- Holds a microphone's diaphragm in front of its magnet cup, and lets sound in behind the diaphragm.
- Datum: the plane on which the diaphragm's rim is bonded; depths run to the rear.
- Diaphragm: film, 31.2 across, flat outside 28.8.
- Magnet cup: 25.0 across, front face at 0.9.
- The coil clears its poles by only 0.3 mm, so film and cup may each have 0.1 mm of play.
- Perforated cap: bore 33.24, pushed on from the front; its edge must stop at 3.5.
- Rear sound path: at least 30 mm² in all, spread evenly, opening under two felt strips bonded to the back. The strips cover 24.6 to 32 across, 170° each.
- Two 1 mm solder pins, 1.09 over the knurl, pressed in from behind, clear of the sound path.
- Depth: 7 at most. Surrounding grille: 43 inside.
- 100,000 a year.

Centring decides this part, so one moulding carries both seats. Glass-filled PBT holds its size well. The film lies in a rebate 31.3 across and 0.5 deep, and the cup enters a 25.1 bore until it meets a lip 0.9 thick. Each fit has 0.1 mm of play.

The sound path uses the cup itself as one wall. Six slots, 5 mm wide, are cut into the bore and stand 1.05 mm clear of the cup, about 33 mm² together. They run straight through lip and ring, widening slightly to the rear, so plain cores form them.

The body is 33 across, and a flange 34.5 across stops the cap at 3.5. The ring ends at 5.5, with a flat back for the felts and a small lead-in for the cup. The pin holes are 1 mm across and 3 deep, opposite each other on a 15 mm radius, midway between slots.

CAD program (CadQuery, mm):

```python
"""Resistance ring. z = 0 is the floor of the rebate that centres the diaphragm, and z runs to the front, so depths are negative; the cap stops on the flange."""

import cadquery as cq

CUP_D = 25
CENTRING = 0.1
FILM_D = 31.2
FILM_REBATE = 0.5
RING_D = 33
RING_L = 5.5
RING_LIP = 0.9
PIN_CIRCLE = 15
PIN_D = 1
PIN_SUNK = 3
SLIT_W, SLIT_T, SLITS = 5, 1.05, 6  # rear sound entries; the mass of their air is part of the microphone's tuning
CAP_LAP = 3.5

r, seat, rebate = RING_D / 2, (CUP_D + CENTRING) / 2, (FILM_D + CENTRING) / 2
ring = (
    cq.Workplane("XZ")
    .polyline([(seat - 0.8, 0), (rebate, 0), (rebate, FILM_REBATE), (r - 0.05, FILM_REBATE), (r, -CAP_LAP), (r + 0.7, -CAP_LAP),
               (r + 0.75, -RING_L), (seat + 0.3, -RING_L), (seat + 0.04, 0.5 - RING_L), (seat, -RING_LIP), (seat - 0.8, -RING_LIP)])
    .close()
    .revolve(360, (0, 0), (0, 1))
)

# rear sound entries
slits = (
    cq.Sketch()
    .parray(CUP_D / 2, 30, 360, SLITS)
    .rect(2 * SLIT_T, SLIT_W)
    .reset()
    .vertices()
    .fillet(0.5)
    .reset()
)
ring = ring.cut(cq.Workplane("XY").placeSketch(slits).extrude(-RING_L, taper=-0.6))

pins = (
    cq.Workplane("XY", origin=(0, 0, -RING_L))
    .pushPoints([(PIN_CIRCLE, 0), (-PIN_CIRCLE, 0)])
    .circle(PIN_D / 2)
    .extrude(PIN_SUNK)
)
result = ring.cut(pins)
```
